A 390 g battery pack in a floor robot rests on the bottom cover and must not rattle or jump when the robot bumps into furniture or drops off a threshold. From the middle of the pack's top, the pack is 144 mm long and 38 mm wide, its long edges are rounded with a 9 mm radius, a socket lies between 63 and 70 mm to the left, and the bay's roof is 2 mm above. The filler for this gap is put on before the pack is pushed up into the bay, must also take up moulding scatter, and is needed 200,000 times a year.

The gap is small and varies from robot to robot, so a soft pad suits it better than ribs, which would either rattle or strain the cover. Self-adhesive foam, 3 mm thick, is squeezed to 2 mm. That third of its thickness leaves reserve when the gap grows.

The pad measures 64 x 24 mm. A soft foam that gives about 5 kPa at this squeeze presses with 0.005 x 1,536 = 7.7 N, twice the pack's weight of 3.8 N. The grade is to be confirmed by a drop test.

The pad lies in the middle, so it loads the pack evenly and ends 31 mm short of the socket. The pack's flat top is only 20 mm wide. The foam passes it by 2 mm on each side, where the rounding falls away by just 0.2 mm. It is die-cut, with 2 mm corners that are less likely to peel.

The model, in build123d:

```python
"""Battery foam."""

from build123d import *

DRAFT = 0.6


def poly(*points):
    """A face through the points; a third number rounds that corner."""
    turn = sum(a[0] * b[1] - a[1] * b[0] for a, b in zip(points, points[1:] + points[:1]))
    face = Face(Wire.make_polygon([(p[0], p[1], 0) for p in (points if turn > 0 else points[::-1])]))
    for x, y, radius in (p for p in points if len(p) > 2 and p[2]):
        face = face.fillet_2d(radius, [face.vertices().sort_by_distance((x, y, 0))[0]])
    return face


def rect(x0, x1, y0, y1, r=0):
    return poly((x0, y0, r), (x1, y0, r), (x1, y1, r), (x0, y1, r))


def patch(x, y, w, h, r=0, angle=0):
    return Pos(x, y) * Rot(0, 0, angle) * rect(-w / 2, w / 2, -h / 2, h / 2, r)


def each(things):
    """Faces or solids, one by one, from a shape or from nested lists of shapes."""
    if isinstance(things, (list, tuple)):
        return [one for thing in things for one in each(thing)]
    return list(things.solids() or things.faces())


def one(things):
    things = each(things)
    return things[0] if len(things) == 1 else Compound(things)


def prism(outline, z0, z1, draft=None, on=Plane.XY):
    """Solids that have the outline at z0 and narrow toward z1. Walls to 3 high go without draft."""
    draft = DRAFT * (abs(z1 - z0) > 3.001) if draft is None else draft
    solids = []
    for face in each(outline):
        solid = Solid.extrude(Pos(0, 0, z0) * face, (0, 0, z1 - z0))
        if draft:
            sides = [f for f in solid.faces() if f.bounding_box().size.Z > abs(z1 - z0) / 2]
            solid = solid.draft(sides, Plane((0, 0, z0), z_dir=(0, 0, z1 - z0)), draft)
        solids.append(on.location * solid)
    return one(solids)


def pad(outline, z0, z1, draft=None, on=Plane.XY):
    add(each(prism(outline, z0, z1, draft, on)))


outline = patch(0, 0, 64, 24, 2)
z0 = 0
z1 = 3

with BuildPart() as part:
    pad(outline, z0, z1, 0)

result = part.part
```
